A ride's gondola hangs at one end on a single large slewing ring. If that ring ever failed, this part would have to hold the end up.

- Datum: the outer face of the gondola's steel end plate, on the axis of rotation. The part is fixed there and turns with the gondola.
- A fixed steel plate stands from 93 to 113 mm outward of the datum, with a round hole of 149.7 mm on the same axis.
- In normal running nothing may touch, at any angle.
- After a failure the gondola may drop no more than 8 mm.
- It then carries half the gondola with its riders, 15 kN, taken twice for the shock.
- Outdoors, no upkeep. Twelve a year.

A stub that passes through the existing hole needs no bracket of its own. It must be round, because it turns in normal running and may be called on at any angle.

A standard tube of 139.7 mm leaves 5 mm all round in the hole. That is enough to run free, but the end falls those 5 mm before the tube bears, and the give of the steel under the shock comes on top.

The shock load is 30 kN at the middle of the fixed plate, 103 mm from the weld: 3.1 kN·m. With a 10 mm wall the tube sees 25 MPa. But twice is the shock of a load let go without a fall, and here the end first falls 5 mm. If the gondola and what holds the fixed plate give 1 mm in all under 15 kN, the shock is 1 + √(1 + 2 × 5 / 1) = 4.3 times the load, or 65 kN: 6.7 kN·m and 54 MPa, still far below the 355 MPa at which the steel yields. It is the drop that misses: the give grows with the shock to 4.3 mm, so the end goes down 5 + 4.3 = 9.3 mm, and only 8 are allowed. The hole in the fixed plate must be cut to 145.7 mm instead of 149.7. With 3 mm all round the shock is 1 + √(1 + 2 × 3 / 1) = 3.6 times the load and the drop 3 + 3.6 = 6.6 mm; the tube stays as it is and still runs free. The thick wall also gives a sound weld and resists denting where the hole's edge would bear.

It is sawn square from S355 tube, 115 mm long, so it reaches 2 mm past the far side of the plate and bears on its full thickness. There is no machining.

CAD program (build123d, mm):

```python
"""Catch tube."""

import math
from collections import defaultdict
from functools import cache
from build123d import *

FACE_X = 2200
FACE_T = 20
CATCH_TUBE = (139.7, 10)
ROW = 8
SEAT_PITCH = 520
RIB_T = 4
END_PLATE_T = 20
DRIVE_SPIGOT_H = 5
INSIDE = ROW * SEAT_PITCH / 2 - RIB_T / 2
OUTSIDE = INSIDE + RIB_T
BOTTOM = (Align.CENTER, Align.CENTER, Align.MIN)


def tan(degrees):
    return math.tan(math.radians(degrees))


def drill(holes):
    """Cuts holes in the part that is being built. They start above a face, which may be curved."""
    alike = defaultdict(list)
    for hole in holes:
        alike[hole._replace(at=None, along=None)].append(Plane(hole.at, z_dir=hole.along).offset(-1))
    for hole, mouths in alike.items():
        with Locations(mouths):
            Cylinder((hole.d - hole.pitch if hole.thread else hole.d) / 2, hole.depth + 2, align=BOTTOM, mode=Mode.SUBTRACT)
            if hole.thread:
                Cylinder(hole.d / 2, hole.thread + 1, align=BOTTOM, mode=Mode.SUBTRACT)
            if hole.sunk:
                Cone(hole.sunk / 2 + 1, 1, hole.sunk / 2, align=BOTTOM, mode=Mode.SUBTRACT)


def round_tube(d, wall, length, holes=(), mitres=(0, 0)):
    """A tube along +x, or a rod if it has no wall."""
    with BuildPart() as tube:
        with BuildSketch(Plane.YZ.offset(-d)):
            Circle(d / 2)
            if wall:
                Circle(d / 2 - wall, mode=Mode.SUBTRACT)
        extrude(amount=length + 2 * d)
        split(bisect_by=Plane((0, 0, 0), z_dir=(1, -tan(mitres[0]), 0)))
        split(bisect_by=Plane((length, 0, 0), z_dir=(-1, tan(mitres[1]), 0)))
        drill(holes)
    return tube.part


FACE_BACK = FACE_X + FACE_T
TRUNNION_X = OUTSIDE + END_PLATE_T


@cache
def make_catch_tube():
    """Stands free in the face plate, and would carry the gondola if the slewing ring failed."""
    return round_tube(*CATCH_TUBE, FACE_BACK + 2 - TRUNNION_X - DRIVE_SPIGOT_H)


result = make_catch_tube()
```
